A storey of our birdhouse is split lengthwise by two of these, standing back to back on the centreline, with three nest rooms on each side. Between them they must shield the birds from a 31.75 mm pole and a hoisting rope that run up the middle.

With the pole's axis as datum, the 4.8 mm rope stands up to 39 mm from it along the wall. The floors have a 90 x 38 mm opening there, and 13 mm slots at ±150 mm for locating this part. Floors are 152 mm apart from top face to top face and 0.6 mm thick, but 1.2 mm along the centreline, where their two halves lap. End walls are 455.8 mm apart inside, with 14 mm flanges turned inward at top and bottom.

The nest rooms need every millimetre of depth, and air must pass between them. Load is a share of the nests above, a few newtons. Damp, with droppings. Yearly quantity 20,000.

Pole and rope decide the shape. Each divider is flat at its ends and bulges by 22 mm in the middle, so that a pair forms a duct. Its flat face runs to 43 mm either side of the axis, enough for a rope standing at 39 mm, and the sides slope back to the centreline at 65 mm. The pole has about 6 mm of clearance, and the loss of depth stays in the middle room.

The sheet is aluminium 3003, 0.6 mm thick and left bare, because it doesn't rust. It is 452 mm long and 150.8 mm high. Two 12 mm tabs drop into the floor slots, notches in the top edge clear the tabs of the storey above, and the lower corners are cut back for the wall flanges.

Four 3.4 mm holes take the screws that join a pair. Three 12.7 mm vents sit near the top, where warm air gathers. A progressive die pierces, notches and forms it.

CAD program (CadQuery, mm):

```python
"""Centre divider."""

import math

import cadquery as cq

SHEET = 0.6
ROOM = 152
BODY_L = 457
FLANGE = 14
DUCT_FLAT, DUCT_END, DUCT_Y, DIVIDER_SCREW_X, DIVIDER_SCREW_Z = 43, 65, 22, 90, (30, 120)
TAB_W = 12
TAB_L = 5
SEAM_TAB_X = 150
DIVIDER_VENT_X = 120
VENT_D = 12.7
VENT_Z = 134
M3_HOLE = 3.4
DIVIDER_H = ROOM - 2 * SHEET


def both_sides(points):
    """A line from left to right, given its right half."""
    return [(-x, y) for x, y in reversed(points) if x] + list(points)


def rounded_blocks(points, width, height, radius):
    """Blocks across the sheet, with rounded corners, centred on points of the XZ plane."""
    return (
        cq.Workplane("XZ")
        .pushPoints(points)
        .rect(width, height)
        .extrude(2 * SHEET, both=True)
        .edges("|Y")
        .fillet(radius)
    )


def is_bend(edge):
    return abs(edge.Center().x) < DUCT_END + SHEET


def is_inside(edge):
    """Whether an edge of a bend lies on its inside, between the middle lines of the two flats."""
    return -DUCT_Y - SHEET / 2 < edge.Center().y < -SHEET / 2


length = BODY_L - 5
mitre = SHEET / 2 * math.tan(math.radians(45 / 2))  # the duct's sides slope at 45 degrees

# a pair of them forms the duct for pole and rope
upper = both_sides([(DUCT_FLAT - mitre, -DUCT_Y), (DUCT_END - mitre, 0), (length / 2, 0)])
lower = both_sides([(DUCT_FLAT + mitre, -DUCT_Y - SHEET), (DUCT_END + mitre, -SHEET), (length / 2, -SHEET)])
part = cq.Workplane("XY").polyline(upper + lower[::-1]).close().extrude(DIVIDER_H)
part = part.edges("|Z").filter(lambda e: is_bend(e) and is_inside(e)).fillet(SHEET)
part = part.edges("|Z").filter(lambda e: is_bend(e) and not is_inside(e)).fillet(2 * SHEET)

# tabs below, and notches above for the tabs of the next storey
tabs = (
    cq.Workplane("XY")
    .pushPoints([(-SEAM_TAB_X, -SHEET / 2), (SEAM_TAB_X, -SHEET / 2)])
    .box(TAB_W, SHEET, 2 * TAB_L)
    .edges("|Y")
    .fillet(2)
)
notches = rounded_blocks([(-SEAM_TAB_X, DIVIDER_H), (SEAM_TAB_X, DIVIDER_H)], TAB_W + 4, 2 * TAB_L, 1)
corners = rounded_blocks([(-BODY_L / 2, 0), (BODY_L / 2, 0)], 2 * FLANGE + 2, 4, 0.8)
part = part.union(tabs).cut(notches).cut(corners)

vents = (
    cq.Workplane("XZ")
    .pushPoints([(x, VENT_Z) for x in (-DIVIDER_VENT_X, 0, DIVIDER_VENT_X)])
    .circle(VENT_D / 2)
    .extrude(2 * DUCT_Y, both=True)
)
screws = (
    cq.Workplane("XZ")
    .pushPoints([(x, z) for x in (-DIVIDER_SCREW_X, DIVIDER_SCREW_X) for z in DIVIDER_SCREW_Z])
    .circle(M3_HOLE / 2)
    .extrude(2 * DUCT_Y, both=True)
)

result = part.cut(vents).cut(screws)
```
